An aileron servo lies on its side in a thin wing. This part closes the hatch below it and carries it. Datum: hinge axis at the linkage; x outboard, y aft, z up.

- Hatch: x −47 to 7, y −99 to −30 at z −16 (its ends lean 4.4°, to y −98.6 and −30.3 at the skin), in 0.8 mm skin that lies 21 mm (front) to 12 mm (rear) below z 0. The outside must be flush.
- Servo: case 40.4 × 20; ears seat at x −16.6, with holes for 3.5 mm tapping screws on 49.5 × 10, centred at y −68.9, z 0.
- Arm: x −3 to 0, 8 mm wide, 28 mm long, pointing down from y −79; swings ±20°.
- Wing frame: flat feet at z −7, taking 2.9 mm tapping screws at x −31, y −93.8 and −36.
- Load: 114 N along the pushrod at z −28.
- Servo and cover come out together.
- 20 a year.

Cover and servo mount are one piece, so two screws release both. A curved plate with posts, at 20 a year, suits PA12 powder.

The plate follows the wing's surface and is 1.1 mm thick, flush outside, with a gap of 0.8 mm at its sides, about 0.4 mm at the front and 0.5 mm at the rear.

Two posts rise at the ends of the servo's case, 41.6 mm apart. They are 9.4 mm thick behind the ears, so 8.4 mm pilot holes give the tapping screws a full grip.

Beside each post a pad reaches up to the frame's foot at z −7. The pushrod pulls 21 mm below that plane: 114 N × 21 mm / 57.8 mm is about 41 N up or down at each screw, besides the shear. The heads sink into 6.2 mm counterbores and bear on 2 mm of nylon.

The arm passes through a slot of 5 × 31 mm. That gives it 1 mm on either side and about 4 mm beyond its ±20° swing.

The part in build123d (millimetres):

```python
"""Port aileron servo cover."""

from functools import cache
from math import atan, degrees, sqrt
from build123d import *

CLEAR = {2.9: 3.2, 3: 3.4, 3.5: 3.8, 4: 4.5, 5: 5.5, 6: 6.6, 8: 8.4}  # clearance holes
PILOT = {2.9: 2.2, 3.5: 2.6}  # holes for tapping screws
SPAN, CENTRE_HALF, ROOT_CHORD, TIP_CHORD, TIP_SWEEP = 4200, 720, 300, 160, 65
WING_WALL = 0.8
TAIL_WALL = 1
WING_FOIL = (0.14, 0.03)  # thickness and camber, as parts of the chord
FLAP_CHORD = 52
AILERON_X, AILERON_RISE, AILERON_LINK, TAIL_LINK = 1600, 4, -200, 20
SHROUD_Y = -5
ROD_L = 79
ARM_T = 3
SERVO_CASE = (40.4, 20)
SERVO_HOLES = (49.5, 10)
SERVO_AXIS = 10.1
SERVO_REACH = 16.6
SERVO_MID = SERVO_AXIS - SERVO_CASE[0] / 2
HATCH_X = (-47, 7)
HATCH_Y = (-99, -30)
HATCH_SCREWS = [(-31, -93.8), (-31, -36)]
FRAME_FOOT = -7
SERVO_POST = 9.4
TAIL_CHORD = 228
TAIL_FOIL = (0.13, 0)
X = Vector(1, 0, 0)
Z = Vector(0, 0, 1)
CUT, KEEP = Mode.SUBTRACT, Mode.INTERSECT


def block(xs, ys, zs, mode=Mode.ADD):
    """A box between limits, in the open builder."""
    (x0, x1), (y0, y1), (z0, z1) = sorted(xs), sorted(ys), sorted(zs)
    add(Solid.make_box(x1 - x0, y1 - y0, z1 - z0, Plane((x0, y0, z0))), mode=mode)


def barrel(d, start, way, length, mode=Mode.ADD):
    """A cylinder from a point along a direction, in the open builder."""
    add(Solid.make_cylinder(d / 2, length, Plane(Vector(start), z_dir=way)), mode=mode)


def bore(d, start, way, length):
    barrel(d, start, way, length, CUT)


def window(xs, ys, r=0, mode=CUT):
    """A rectangle between limits, in the open sketch."""
    with Locations((sum(xs) / 2, sum(ys) / 2)):
        size = abs(xs[1] - xs[0]), abs(ys[1] - ys[0])
        RectangleRounded(*size, r, mode=mode) if r else Rectangle(*size, mode=mode)


def about(width, middle=0):
    return middle - width / 2, middle + width / 2


def grid(pitch, at=(0, 0)):
    return [(x, y) for x in about(pitch[0], at[0]) for y in about(pitch[1], at[1])]


def steps(a, b, count):
    return [a + (b - a) * k / count for k in range(count + 1)]


def ring(*runs):
    """A closed wire: each run of three points or more is a spline, and lines join the runs."""
    runs = [[Vector(p) for p in run] for run in runs]
    edges = []
    for run, after in zip(runs, runs[1:] + runs[:1]):
        if len(run) > 2:
            edges.append(Edge.make_spline(run, parameters=list(range(len(run)))))
        if (after[0] - run[-1]).length > 1e-6:
            edges.append(Edge.make_line(run[-1], after[0]))
    return Wire(edges)


def foil_point(chord, shape, u, side):
    thick = 5 * shape[0] * (0.2969 * sqrt(u) - 0.126 * u - 0.3516 * u ** 2 + 0.2843 * u ** 3 - 0.1036 * u ** 4)
    camber = shape[1] * (u * (0.8 - u) / 0.16 if u < 0.4 else (1 - u) * (0.2 + u) / 0.36)
    return Vector(chord * u, chord * (camber + side * thick))


def foil(chord, shape, side, out=0, end=1):
    """One side of a four-digit aerofoil (the inside of its skin) from nose to end, moved out along its normal."""
    points = []
    for u in (end * s * s for s in steps(0, 1, 20)):
        way = (foil_point(chord, shape, u + 1e-5, side) - foil_point(chord, shape, max(u - 1e-5, 0), side)).normalized()
        points.append(foil_point(chord, shape, u, side) + (Vector(-way.Y, way.X) * side if u else -X) * out)
    return points


def station(x):
    """Leading edge and chord of the outer wing."""
    part = (x - CENTRE_HALF) / (SPAN / 2 - CENTRE_HALF)
    return TIP_SWEEP * part, ROOT_CHORD + (TIP_CHORD - ROOT_CHORD) * part


def ruled(stations, section):
    """A solid between two (x, leading edge, chord) stations; section gives the runs of a chord."""
    return Solid.make_loft([ring(*[[(x, nose + p.X, p.Y) for p in run] for run in section(chord)]) for x, nose, chord in stations], ruled=True)


def foil_body(stations, shape, out, end=0.9):
    return ruled(stations, lambda chord: (foil(chord, shape, 1, out, end)[::-1], foil(chord, shape, -1, out, end)))


TAIL_HINGE = Pos(0, TAIL_CHORD - FLAP_CHORD, 0)
HINGE_SWEEP = degrees(atan((ROOT_CHORD - TIP_CHORD - TIP_SWEEP) / (SPAN / 2 - CENTRE_HALF)))


def aileron_hinge(side=1):
    """The middle of the hinge, in the wing's frame."""
    return Pos(side * AILERON_X, sum(station(AILERON_X)) - FLAP_CHORD, AILERON_RISE) * Rot(Z=-side * HINGE_SWEEP) * Rot(X=-degrees(atan(AILERON_RISE / FLAP_CHORD)))


AILERON_SERVO, TAIL_SERVO = aileron_hinge() * Pos(AILERON_LINK, 0, 0), TAIL_HINGE * Pos(TAIL_LINK, 0, 0)


def servo_holes(x=0, y=0):
    """The ear holes of a servo whose output is at x, y and whose case runs toward +y."""
    return grid(SERVO_HOLES[::-1], (x, y - SERVO_MID))


def bay_body(out, wing):
    """The wing or tail panel round a servo, in the frame of its linkage."""
    if wing:
        return AILERON_SERVO.inverse() * foil_body([(x, *station(x)) for x in about(200, AILERON_X + AILERON_LINK)], WING_FOIL, out)
    return TAIL_SERVO.inverse() * foil_body([(x, 0, TAIL_CHORD) for x in about(200)], TAIL_FOIL, out)


SERVO_GAP = about(SERVO_CASE[0] + 1.2, -ROD_L - SERVO_MID)


@cache
def servo_cover(wing):
    """Carries the servo between two posts, so that both come out by two screws."""
    with BuildPart() as cover:
        with BuildSketch():
            window((HATCH_X[0] + 0.8, HATCH_X[1] - 0.8), (HATCH_Y[0] + 0.8, HATCH_Y[1] - 0.8 if wing else SHROUD_Y), 4, Mode.ADD)
        extrude(amount=-30)
        add(bay_body(-0.3 if wing else 0, wing), mode=CUT)
        for (x, y), edge, way in zip(HATCH_SCREWS, SERVO_GAP, (-1, 1)):
            block((x - 5, -SERVO_REACH), (edge, y + way * 4.4), (-30, FRAME_FOOT))
            block((-SERVO_REACH - SERVO_POST, -SERVO_REACH), (edge, edge + way * 8.4), (FRAME_FOOT, 9))
        add(bay_body(WING_WALL if wing else TAIL_WALL, wing), mode=KEEP)
        for z, y in servo_holes(0, -ROD_L):
            bore(PILOT[3.5], (-SERVO_REACH, y, z), -X, 8.4)
        block((-ARM_T - 1, 1), about(31, -ROD_L), (0, -40), CUT)
        for x, y in HATCH_SCREWS:
            bore(CLEAR[2.9], (x, y, FRAME_FOOT), -Z, 20)
            bore(6.2, (x, y, FRAME_FOOT - 2), -Z, 20)
    return cover.part


result = servo_cover(True)
```
